At the front of each arm of a chain flail, a bearing housing passes through the arm's 3 mm steel side plate, which is too thin to hold it steady. The housing's body is 85.7 mm in diameter, and its flange lies against the far face of the plate, with four M8 threads on a 104 mm circle about the same axis. Belt pull, rotor weight and one lost chain together load the bearing with about 2 kN, turning at 1,000 rpm among stones and soil; two are needed for each machine, 40 a year.

The thin side plate needs a stiff ring just where the housing loads it. I laser-cut one from 10 mm S355, which makes the wall 13 mm thick there, and weld it to the face opposite the housing's flange. The screws then clamp ring and side plate together between their heads and the flange.

The bore is 86 mm, 0.3 mm over the housing, so the housing slides through but is still centred. A plug in the arm's welding jig keeps this bore in line with the side plate's own, also 86 mm, while the ring is welded on. With an outside diameter of 132 mm, 9.5 mm of steel remain outside the 9 mm screw holes and 4.5 mm inside them. Welding would shift holes cut beforehand, so these are drilled afterwards, through the side plate's own holes.

CAD program (CadQuery, mm):

```python
"""Nose plate."""

import cadquery as cq

CLEAR = {3: 3.4, 5: 5.5, 6: 6.6, 8: 9, 10: 11, 12: 13.5}
NOSE_PLATE_D, NOSE_PLATE_T = 132, 10  # the bolted ring round each rotor housing
HOUSING_BODY = 86
HOUSING_BOLTS = dict(radius=104 / 2, startAngle=45, angle=360, count=4)

result = (
    cq.Workplane("XY")
    .circle(NOSE_PLATE_D / 2)
    .circle(HOUSING_BODY / 2)
    .extrude(NOSE_PLATE_T)
    .polarArray(**HOUSING_BOLTS)
    .circle(CLEAR[8] / 2)
    .cutThruAll()
)
```
